Base of a lift carriage that carries a turntable with a fork; 20 a year, in mist. Datum: turntable axis, x right, y toward the mast, mm.

- Slewing bearing: 210 outside, twelve M8 on 187, to be centred; cables pass its middle.
- Steel back plates, x ±283 to ±365, rear face y 126, and belt plates, x ±205 to ±277, y 160 to 170, are welded on top.
- Columns: inner faces x ±285, from y 173. Guide blocks in front of them, x ±301 to ±349, from y 127. Belts pass at x ±221 to ±261, from y 186.6.
- M8 hanger screws (±241, 177.5); M8 × 1 switches screwed in at (±212, 177.5).
- Buffers, 25 across, below at (±50, 199).
- M8 stop posts (−173.5, 77.4), (189, −19.8); 8 mm switch (−183.5, 49.2).
- 60 mm cable passages (±277, −17); M4 tether screws (±7, 88).
- Cover below: M4 into the side edges, x ±365, y 27 and 80.

The fork tilts it sideways with 270 N m, or 850 N m if it snags.

Everything on the carriage meets here, and most of it is bolted or welded to one level. A flat plate of 12 mm S235 does that: laser cut, drilled in a jig, powder coated.

For the thickness I take the snag. Half of 850 N m goes to each side. The weakest section runs through the cable holes just short of the back plates, where 137 mm of width is left: 425,000 ÷ (137 × 12²/6) = 129 MPa, against the 235 MPa of S235.

A seat 210.1 mm across and 5 mm deep centres the bearing. It is milled after the plates are welded on, since welding would pull it out of flat. A 160 mm hole inside it passes the cables.

The outline follows the neighbours. Full width ends at y 126, in line with the back plates; between the columns the plate runs on to y 185, 1.6 mm short of the belts. A nose in the middle reaches y 217 and covers the buffers. The front corners are cut off. The 12 mm edges are thick enough for the cover's M4 threads.

CAD program (build123d, mm):

```python
"""Carriage plate. Here the turntable's axis stands at y -295, and the underside lies on z = 0."""

import math
from build123d import *

UP = (0, 0, 1)
SIDES = (1, -1)  # right, left
CLEAR = {3: 3.4, 4: 4.5, 5: 5.5, 6: 6.6, 8: 9, 10: 11, 12: 13.5, 14: 15.5}  # clearance holes, ISO 273
RAIL_X = 325
COLUMN_W = 80
COLUMN_FRONT = -122
COLUMN_OUT = RAIL_X + COLUMN_W / 2
SEAT_H = 6
RAIL_SEAT = COLUMN_FRONT - SEAT_H
BLOCK_H = 40
BUFFER_X = 50
BUFFER_Y = -96
BELT_X = 241
PLATE_Z, PLATE_T = 328, 12
UNDER_PLATE = PLATE_Z - PLATE_T
PLATE_FRONT, PLATE_NOSE_X, PLATE_CORNER_Y, PLATE_REAR, PLATE_REAR_X = -445, 198, -285, -110, 280
CABLE_HOLE_X, CABLE_HOLE_Y, CABLE_HOLE_D = 277, -312, 60
BED_T = 1  # the carriage is bedded on its four blocks with steel-filled epoxy, which takes up the error of its welds
BACK_Y = RAIL_SEAT - BLOCK_H - BED_T
BELT_PLATE_Y = -125
TENSION_Y = BELT_PLATE_Y + 7.5
SLACK_X = 212
PAN_SCREW_Y = (-268, -215)
TURN_Y = -295
TURN_RANGE = (-3, 183)
RING_OD = 210
RING_PCD = (112, 187)
RING_BOLTS = 12
RING_Z, RING_SEAT_D, PLATE_HOLE_D = PLATE_Z - 5, RING_OD + 0.1, 160  # its seat is milled in the welded carriage
TETHER_R = (38, 88)
TETHER_HOLE = 7
STOP_R = 190
STOP_D = 16
STOP_ANGLE = 165
STOP_SLEEVE_D = 24


def both(spots):
    """The spots, and their mirror images across the second axis."""
    return [(s * u, v) for s in SIDES for u, v in spots]


def polar(r, angle, u=0, v=0):
    return (u + r * math.cos(math.radians(angle)), v + r * math.sin(math.radians(angle)))


def circle_of(d, count, start=0, u=0, v=0):
    return [polar(d / 2, start + 360 * k / count, u, v) for k in range(count)]


def outline(*points, mode=Mode.ADD):
    turn = sum(a[0] * b[1] - a[1] * b[0] for a, b in zip(points, points[1:] + points[:1]))
    Polygon(*(points if turn > 0 else points[::-1]), align=None, mode=mode)


def symmetric(*half, mode=Mode.ADD):
    outline(*half, *[(-u, v) for u, v in reversed(half)], mode=mode)


def holes(d, spots):
    with Locations(*spots):
        Circle(d / 2, mode=Mode.SUBTRACT)


def at(x, y, z, way=UP, spin=0):
    """A place whose z points along way; lying down, its y points up."""
    side = (1, 0, 0) if way[2] else Vector(UP).cross(Vector(way))
    return Plane((x, y, z), x_dir=side, z_dir=way).location * Rot(0, 0, spin)


def boss(d, length, *places, mode=Mode.ADD):
    """Round features that run from each place along its z."""
    with Locations(*places):
        Cylinder(d / 2, length, align=(Align.CENTER, Align.CENTER, Align.MIN), mode=mode)


def bore(d, depth, *places):
    boss(d, depth, *places, mode=Mode.SUBTRACT)


STOP_SPAN = 2 * math.degrees(math.asin((STOP_D + STOP_SLEEVE_D) / 4 / STOP_R))
STOP_SPOTS = [polar(STOP_R, STOP_ANGLE + end + s * STOP_SPAN, 0, TURN_Y) for end, s in zip(TURN_RANGE, (-1, 1))]
HOME_SPOT = polar(STOP_R, STOP_ANGLE, 0, TURN_Y)
PLATE_EDGE = [(PLATE_NOSE_X, PLATE_FRONT), (COLUMN_OUT, PLATE_CORNER_Y)]
TETHER_SPOTS = both([(TETHER_HOLE, TURN_Y + TETHER_R[1])])
HANGER_SPOTS, SLACK_SPOTS = both([(BELT_X, TENSION_Y)]), both([(SLACK_X, TENSION_Y)])

with BuildPart() as p:
    with BuildSketch():
        symmetric(*PLATE_EDGE, (COLUMN_OUT, BACK_Y), (PLATE_REAR_X, BACK_Y), (PLATE_REAR_X, PLATE_REAR), (BUFFER_X + 40, PLATE_REAR), (BUFFER_X + 20, BUFFER_Y + 18))
        holes(PLATE_HOLE_D, [(0, TURN_Y)])
        holes(CABLE_HOLE_D, both([(CABLE_HOLE_X, CABLE_HOLE_Y)]))
        holes(CLEAR[8], circle_of(RING_PCD[1], RING_BOLTS, 15, 0, TURN_Y) + HANGER_SPOTS)
        holes(8, STOP_SPOTS + SLACK_SPOTS)
        holes(8.5, [HOME_SPOT])
        holes(4, TETHER_SPOTS)
    extrude(amount=PLATE_T)
    bore(RING_SEAT_D, PLATE_T, Pos(0, TURN_Y, RING_Z - UNDER_PLATE))
    bore(4, 12, *[at(s * COLUMN_OUT, y, PLATE_T / 2, (-s, 0, 0)) for s in SIDES for y in PAN_SCREW_Y])

result = p.part
```
